This is the fixed outer gear of a flat 10:1 planetary stage in a robot gripper, 500 of which are built a year. Three greased planets with module 0.3, 72 teeth and a 20° pressure angle, 4 mm wide, orbit at 13.5 mm from the axis and load each mesh with up to 31 N. It is clamped between two plates 5 mm apart, each a 55 mm disc with ears 70 x 26 mm, by M3 screws at (±30.5, ±4) from the axis, and two 3 mm dowels at (±27.5, 9.5) pass through all three; the fitter lowers it over planets that are already in place.

Planets of 21.6 mm pitch diameter on a 13.5 mm orbit need a ring of 48.6 mm, which is 162 teeth. The part fills the 5 mm between its plates, so it is gear and spacer in one and needs no housing of its own. Planets 4 mm wide stay within its width.

I cut the blank from 42CrMo4 plate by laser, with the same outline as the plates. It is then faced, bored and reamed on the mill, and the teeth are broached, located from a dowel hole so that they are clocked to the dowels. Outside the tooth roots the rim is 2.8 mm thick.

The dowel holes are 0.03 mm over size, so the ring slides down the dowels before its teeth reach the planets. Both ends of the teeth have a 0.5 mm lead-in. That makes the mesh easy to find, and the ring works either way up.

CAD program (build123d, mm):

```python
"""Ring gear. Clamped by its ears between gear case and motor plate, either way up"""

import math
from build123d import *

CLEAR = {2: 2.4, 2.5: 3, 3: 3.4, 6: 6.6}
LEAD_IN = 0.3
DOWEL_PLAY = 0.03
TOOTH_LEAD_IN = 0.5  # on the ends of teeth that slide into mesh
PRESSURE_ANGLE, BACKLASH = 20, 0.03
MODULE = 0.3
SUN_TEETH = 18
PLANET_TEETH = 72
RING_TEETH = SUN_TEETH + 2 * PLANET_TEETH
GEARBOX_D = 55
RING_T = 5
EAR_L, EAR_W, EAR_R, EAR_ROOT_R = 70, 26, 4, 5.5
EAR_SCREW_X = 30.5
EAR_SCREW_Y = 4
CASE_DOWEL_X = 27.5
CASE_DOWEL_Y = 9.5
CASE_DOWEL_D = 3
UNDER = (Align.CENTER, Align.CENTER, Align.MAX)
FLIP = Rot(180, 0, 0)


def four(x, y):
    """The corners of a pattern that is centred on the axis."""
    return [(x, y), (-x, y), (-x, -y), (x, -y)]


EAR_SCREWS = four(EAR_SCREW_X, EAR_SCREW_Y)
CASE_DOWELS = [(CASE_DOWEL_X, CASE_DOWEL_Y), (-CASE_DOWEL_X, CASE_DOWEL_Y)]  # both on one side, so that the drive fits one way only


def from_above(points, z):
    return [Pos(x, y, z) for x, y in points]


def from_below(points, z):
    return [Pos(x, y, z) * FLIP for x, y in points]


def drilled(d, depth):
    """A hole down from each current location."""
    Cylinder(d / 2, depth, align=UNDER, mode=Mode.SUBTRACT)


def sunk(d, mouth):
    """A 90 degree countersink on a hole of diameter d."""
    Cone(d / 2, mouth / 2, (mouth - d) / 2, align=UNDER, mode=Mode.SUBTRACT)


def bored(d, depth, lead_in=LEAD_IN):
    """A seat with a lead-in."""
    drilled(d, depth)
    sunk(d, d + 2 * lead_in)


def polar(r, angle):
    return r * math.cos(angle), r * math.sin(angle)


def flank(module, teeth, internal=False):
    """Radius and half angle of an involute tooth from root to tip; of the gap, on an internal gear."""
    pitch, angle = module * teeth / 2, math.radians(PRESSURE_ANGLE)
    root, tip = (pitch - module, pitch + 1.25 * module) if internal else (pitch - 1.25 * module, pitch + module)
    base, thickness = pitch * math.cos(angle), math.pi * module / 2 + (BACKLASH if internal else -BACKLASH)
    start = max(root, base)

    def half(r):
        roll = math.acos(min(base / r, 1))
        return thickness / (2 * pitch) + math.tan(angle) - angle - math.tan(roll) + roll

    return [(r, half(r)) for r in [root] * (root < base) + [start + (tip - start) * k / 4 for k in range(5)]]


def gear_sketch(module, teeth, internal=False):
    """A spur gear with a tooth on +X."""
    side, step = flank(module, teeth, internal), 2 * math.pi / teeth
    (root, root_half), (tip, tip_half) = side[0], side[-1]
    with BuildLine() as tooth:
        for way in (-1, 1):
            points = [polar(r, way * half) for r, half in side]
            Spline(points[-5:])
            if len(points) > 5:
                Line(points[:2])
        ThreePointArc(polar(tip, -tip_half), polar(tip, 0), polar(tip, tip_half))
        ThreePointArc(polar(root, root_half), polar(root, step / 2), polar(root, step - root_half))
    with BuildSketch() as gear:
        make_face([edge.rotate(Axis.Z, 360 * k / teeth) for k in range(teeth) for edge in tooth.edges()])
    return gear.sketch


def case_sketch():
    """The outline of gear case, ring gear and motor plate: a disc with two ears."""
    with BuildSketch() as flange:
        Circle(GEARBOX_D / 2)
        RectangleRounded(EAR_L, EAR_W, EAR_R)
        fillet([v for v in flange.vertices() if abs(math.hypot(v.X, v.Y) - GEARBOX_D / 2) < 1e-4], EAR_ROOT_R)
    return flange.sketch


outline, gaps = case_sketch(), gear_sketch(MODULE, RING_TEETH, internal=True)
tips = MODULE * (RING_TEETH - 2)
with BuildPart() as ring:
    extrude(outline, amount=RING_T)
    with Locations(from_above(EAR_SCREWS, RING_T)):
        drilled(CLEAR[3], RING_T)
    with Locations(from_above(CASE_DOWELS, RING_T) + from_below(CASE_DOWELS, 0)):
        bored(CASE_DOWEL_D + DOWEL_PLAY, RING_T)
    with Locations(FLIP, Pos(0, 0, RING_T)):
        sunk(tips - TOOTH_LEAD_IN, tips + 2 * TOOTH_LEAD_IN)
    extrude(gaps, amount=RING_T, mode=Mode.SUBTRACT)

result = ring.part
```
